Two short rocking keys of a clarinet are held shut by a spring that rides underneath them and pushes on the wooden body. The datum is the key's flat underside, at the fixing.

- Fixing: one M1.6 screw into a round eye 3.6 mm across.
- It pushes on a flat in the wood, 6 mm across, centred 11.5 mm along the key from the screw and 3.3 mm below the underside.
- Push at rest: 4 to 6 N. Working the key closes the gap by up to 0.5 mm more.
- The contact slides a little at each stroke and must not dig into the wood.
- It has to stay in line with the key.
- Damp and sweat are present.
- Output: 8,000 a year.

With 9.7 mm of free length from the edge of the eye and a few newtons wanted, a flat strip does the work in the least height. I blank it from hard spring steel, 0.3 mm thick and 3.2 mm wide, bend it and blue it.

Set to sit 0.87 mm below its free height, it pushes with 3 × 206,000 × 0.0072 × 0.87 / 9.7³ = 4.2 N. That is near the low end of what is wanted; each further degree of bend adds about 0.8 N. With the stroke added the stress is about 1,350 MPa, so the strip must be hard and preset.

One end is rounded about a 1.7 mm hole for the screw. The strip lies flat for 2.5 mm, where the screw's grip alone keeps it in line, then drops at 20 degrees as it sits on the wood, which is how the program draws it. It must be bent further, to 25.5 degrees: 9 × tan 5.5° gives the 0.87 mm, and a strip bent only to 20 degrees would touch the wood without pushing. Both bends have a 2 mm inside radius, nearly seven times the thickness, so they do not crack. The tip is turned up 20 degrees, and a rounded heel, not an edge, slides on the wood at the 11.5 mm point.

CAD program (CadQuery, mm):

```python
"""Leaf spring, drawn as it sits under load with the key at rest; free, it is bent 5.5 degrees further."""

import cadquery as cq
from math import cos, radians, sin

USUAL = 6.5
ROCKER_SEAT = 13


class Leaf:
    def __init__(self, t, bend):
        self.t, self.bend = t, bend


SHORT_LEAF = Leaf(0.3, 20)
LEAF_W = 3.2
LEAF_HOLE = 1.7
LEAF_DROP = 1.8
LEAF_FLOOR = 14.4
LEAF_FLAT, LEAF_BEND_R, LEAF_CURL, LEAF_LIP = 2.5, 2, 20, 0.6  # its tip is turned up, and slides on a flat of the wood


def leaf_leg(leaf):
    """The length of a leaf's slanting leg, and the point at which its curl lies on the wood."""
    bend, radii, drop = radians(leaf.bend), 2 * LEAF_BEND_R + leaf.t, ROCKER_SEAT + USUAL - LEAF_DROP - LEAF_FLOOR
    leg = (drop - leaf.t - radii * (1 - cos(bend))) / sin(bend)
    return leg, cq.Vector(LEAF_FLAT + radii * sin(bend) + leg * cos(bend), 0, -drop)


def on_arc(centre, radius, slope):
    """The point of an arc in XZ where the leaf falls at this slope; the radius is negative for an arc that curls up."""
    return centre[0] + radius * sin(slope), centre[1] + radius * cos(slope)


leaf = SHORT_LEAF

leg, tip = leaf_leg(leaf)
inner, outer = LEAF_BEND_R, LEAF_BEND_R + leaf.t
bend, curl = (LEAF_FLAT, -outer), (tip.x, tip.z + outer)
down, up = radians(leaf.bend), radians(LEAF_CURL)
middle = (down - up) / 2

root = (
    cq.Workplane("XY")
    .moveTo(0, -LEAF_W / 2)
    .lineTo(LEAF_FLAT, -LEAF_W / 2)
    .lineTo(LEAF_FLAT, LEAF_W / 2)
    .lineTo(0, LEAF_W / 2)
    .threePointArc((-LEAF_W / 2, 0), (0, -LEAF_W / 2))
    .close()
    .moveTo(0, 0)
    .circle(LEAF_HOLE / 2)
    .extrude(-leaf.t)
)
strip = (
    cq.Workplane("XZ")
    .moveTo(LEAF_FLAT, 0)
    .threePointArc(on_arc(bend, outer, down / 2), on_arc(bend, outer, down))
    .line(leg * cos(down), -leg * sin(down))
    .threePointArc(on_arc(curl, -inner, middle), on_arc(curl, -inner, -up))
    .line(LEAF_LIP * cos(up), LEAF_LIP * sin(up))
    .line(leaf.t * sin(up), -leaf.t * cos(up))
    .line(-LEAF_LIP * cos(up), -LEAF_LIP * sin(up))
    .threePointArc(on_arc(curl, -outer, middle), on_arc(curl, -outer, down))
    .lineTo(*on_arc(bend, inner, down))
    .threePointArc(on_arc(bend, inner, down / 2), (LEAF_FLAT, -leaf.t))
    .close()
    .extrude(LEAF_W / 2, both=True)
)

result = root.union(strip)
```
